- Holds one end of a thin side wall upright inside an aircraft body, between floor and roof plates 49 mm apart.
- Floor: one M3 screw comes up through the 1.5 mm plate, its axis 3 mm inside the wall's inner face.
- Wall: 1.5 mm thick, fixed by two M3 x 8 screws from outside, 11.5 and 37.5 mm above the floor, in line with the floor screw.
- The roof is fitted last and must close without touching the post.
- It carries only the wall's handling loads and rotor wash; other parts hold the plates apart.
- Damp air with traces of crop chemicals.
- 3,200 a year.

With such light loads the screws decide the size. A 6 mm square bar puts the floor screw 3 mm from the wall and leaves 1.5 mm of metal beside each M3 thread. I saw it from 6061-T6 bar, drill and tap it, then tumble and anodise it.

The length is 48.6 mm, so the roof clears it by 0.4 mm.

Both wall threads run right through. That is simpler to tap than a blind hole, and an M3 x 8 screw with 6.5 mm beyond the wall can't bottom out.

The floor thread is 6 mm deep in a hole drilled to 7.5 mm. The lower cross hole starts at 10 mm, so the two don't meet.

The part in OpenSCAD (millimetres):

```openscad
// Wall post.

$fn = 96;

eps = 0.01;

PITCH = 0.5;  // M3
RUN_OUT = 1.5;  // a blind hole is drilled this much deeper than its thread
BODY_GAP = 49;
WALL_PLAY = 0.2;
POST = 6;
POST_SCREW_Z = 13;

POST_LENGTH = BODY_GAP - 2 * WALL_PLAY;
POST_THREAD = 6;
POST_HOLES = [BODY_GAP / 2 - POST_SCREW_Z, BODY_GAP / 2 + POST_SCREW_Z];

// drilled up from z = 0
module hole(d, depth) {
    translate([0, 0, -eps])
        cylinder(d = d, h = depth + eps);
}

module tapped(d, depth) {
    hole(d - PITCH, depth + RUN_OUT);
    hole(d, depth);
}

difference() {
    translate([-POST / 2, -POST / 2, 0])
        cube([POST, POST, POST_LENGTH]);
    tapped(3, POST_THREAD);
    for (z = POST_HOLES)
        translate([0, POST / 2, z])
            rotate([90, 0, 0])
                hole(3, POST + eps);
}
```
